An arm of a corkscrew turns on this pin, which crosses a fork of cast zinc and must stay in for good without pinching the fork's walls together. Measured from the fork's front face, the front wall is 2.25 mm thick with a 4 mm hole, the gap is 7 mm, and the rear wall ends at 11.5 mm with a 3 mm hole; the arm's hub fills 6.4 mm of the gap and has a 4 mm bore. The arm loads the pin at mid-gap with about 300 N, both ends show on a kitchen tool that gets wet, and at two to a tool 200,000 are needed a year.

Setting a plain rivet would squeeze the fork onto the arm. This one has a shoulder 9.25 mm under the head, which rests on the inner face of the rear wall. Only that wall is clamped when the tail is set, and the 7 mm gap stays open.

It is cold headed from soft 304 stainless wire, which needs no plating. The shank is 3.9 mm, for 0.1 mm of play in the arm and the front wall, and the tail is 2.9 mm. Each wall takes 150 N, and the tail's 6.6 mm² carries that at 23 MPa in shear.

A 2 mm hollow in the tail lets it curl out to 4.2 mm with little force, which spares the cast zinc. The domed head is 6 mm across and 1.5 mm high, enough to cover the 4 mm hole.

CAD program (CadQuery, mm):

```python
"""Rivet. A shoulder rivet as set: the head stands on z = 0, the hollow tail is curled over the rear cheek."""

import math

import cadquery as cq

ear_t = 11.5
slot_w = 7  # at the pivot
head_d, head_h = 6, 1.5
pin_d, tail_d, pin_play = 4, 3, 0.1
hollow_d, hollow_depth, curl_d, curl_h = 2, 1, 4.2, 0.6
shoulder_l = (ear_t + slot_w) / 2

pin_r, tail_r = (pin_d - pin_play) / 2, (tail_d - pin_play) / 2

# domed head, with its sphere centred on the axis
rim_h = 0.3
dome_h = head_h - rim_h
dome_r = ((head_d / 2) ** 2 + dome_h**2) / (2 * dome_h)
mid_x = head_d / 4
mid_z = head_h - dome_r + math.sqrt(dome_r**2 - mid_x**2)

rivet = (
    cq.Workplane("XZ")
    .moveTo(0, head_h)
    .threePointArc((mid_x, mid_z), (head_d / 2, rim_h))
    .lineTo(head_d / 2, 0)
    .lineTo(pin_r, 0)
    .lineTo(pin_r, -shoulder_l)
    .lineTo(tail_r, -shoulder_l)
    .lineTo(tail_r, -ear_t)
    .lineTo(curl_d / 2, -ear_t)
    .lineTo(curl_d / 2, -ear_t - curl_h)
    .lineTo(hollow_d / 2, -ear_t - curl_h)
    .lineTo(hollow_d / 2, hollow_depth - ear_t)
    .lineTo(0, hollow_depth - ear_t)
    .close()
    .revolve(360, (0, 0, 0), (0, 1, 0))
    # round the curled end inside and out
    .faces("<Z")
    .edges()
    .fillet(0.5)
)

result = rivet
```
